Air leaks between a turning wheel and the fixed collar above it, and a ring has to stop that. Measure from the wheel's axis and its flat upper face.

The collar's edge is a plain ring, radius 31 to 32.6, standing 2.8 mm above the face. On the wheel, an upright neck of radius 29.6 stands inside the space for the seal, and ribs begin at radius 35.6 outside it. The wheel turns both ways at up to 70 rpm. Suction inside is 2.5 kPa; outside is room air.

The drive has little torque to spare, so drag must stay low. Heights vary from one robot to the next by a few tenths. Damp and fine dirt are normal. Each robot has two, which makes 100,000 a year.

A suction of 2.5 kPa is slight, so light contact is enough, and a hard lip would only add drag. I use closed-cell EPDM foam, in the softest grade to keep drag low, faced with a polyethylene slip film, on which the collar slides at about 0.23 m/s. Soft polyurethane foam mostly has open cells, which would let air through under the film and soak up damp. Adhesive on the back holds it to the wheel.

The ring is 4 mm thick in a 2.8 gap. The collar squeezes it by 1.2, or 30 %, which still seals when the heights are a few tenths out.

Its bore radius is 29.7, so the wheel's neck centres it during gluing. The outer radius is 35, just short of the ribs. That leaves 1.3 of film inside the collar's edge and 2.4 outside it, so the edge never runs off the film.

A flat ring needs only a steel-rule die.

CAD program (FreeCAD, mm):

```python
"""Wheel seal, drawn at its free height. The wheel's flat upper face is at z = 8.3 here, and the ring stands on it."""

import FreeCAD as App
import Part
from FreeCAD import Vector

WHEEL_Z = 6.5
WHEEL_T = 1.8
SEAL_T, SEAL_R = 4, (29.7, 35)  # soft foam under a slip film; the collar squeezes it by 30 %

outer = 2 * SEAL_R[1]
inner = 2 * SEAL_R[0]
z = WHEEL_Z + WHEEL_T
thickness = SEAL_T

ring = Part.makeCylinder(outer / 2, thickness, Vector(0, 0, z))
ring = ring.cut(Part.makeCylinder(inner / 2, thickness, Vector(0, 0, z)))

result = ring
Part.show(result)
```
